- Carries about 33 W from the front of a copper laser block into a stream of air, and closes the optics pocket in that face.
- The block's face is 36 mm wide and 65 mm high. Its M3 threads lie 8.25 mm either side of the middle, 4 and 61 mm above the lower edge. The screw heads are 5.5 mm across.
- Air is blown downward along the face by a 40 mm fan above.
- The housing leaves 45 mm of width and 13.7 mm of depth from the face.
- Wanted: no more than 25 K between metal and air.
- 500 a year; smoke and dust in the room.

With 13.7 mm of depth, surface has to come from many thin fins. The sink has 32 fins, 0.3 mm thick at 1.4 mm pitch and 10.2 mm high. An extrusion could not hold such thin, close fins, so they are skived from flat 6063 bar, which also leaves no joint between fin and base.

The fins are 50 mm long and run up and down, with the air. Together they offer 32 x 2 x 10.2 x 50 = 32,600 mm². To shed 33 W at 25 K the air must take about 40 W/m²K, which is to be tested with the fan.

The 3 mm base covers the whole height and shuts the pocket. At each end 7.5 mm stays free of fins, enough for the screw heads over 3.4 mm holes. Overall the part is 43.7 mm wide and 13.2 mm deep. The 1.1 mm gaps will collect dust and need blowing out. Black anodising finishes it.

The model, in CadQuery:

```python
"""Front heat sink."""

import cadquery as cq

CLEAR = {2.5: 2.9, 3: 3.4, 4: 4.5, 5: 5.5}
BENCH_L = 65
BENCH_END = 8
SINK_BASE = 3
SINK_RIB = 7
SINK_BOSS = (13, 7)
FIN_PITCH = 2.6
FINS = [(SINK_RIB / 2 + SINK_BOSS[0]) / 2 + k * FIN_PITCH for k in (-1, 0, 1)]
SKIVED, SKIVED_T, SKIVED_PITCH, SKIVED_H, SINK_EAR = 32, 0.3, 1.4, 10.2, 7.5  # front sink
FRONT_SINK_W = (SKIVED - 1) * SKIVED_PITCH + SKIVED_T
SINK_SCREWS = [(s * FINS[1], z) for z in (BENCH_END / 2, BENCH_L - BENCH_END / 2) for s in (-1, 1)]

# skived fins between two ears for the screws
base = (
    cq.Workplane("XY")
    .box(FRONT_SINK_W, SINK_BASE, BENCH_L, centered=(True, False, False))
    .copyWorkplane(cq.Workplane("XZ"))
    .pushPoints(SINK_SCREWS)
    .circle(CLEAR[3] / 2)
    .cutBlind(-SINK_BASE)
)
fins = (
    cq.Workplane("XZ", origin=(0, SINK_BASE, BENCH_L / 2))
    .rarray(SKIVED_PITCH, 1, SKIVED, 1)
    .rect(SKIVED_T, BENCH_L - 2 * SINK_EAR)
    .extrude(-SKIVED_H)
)

result = base.union(fins)
```
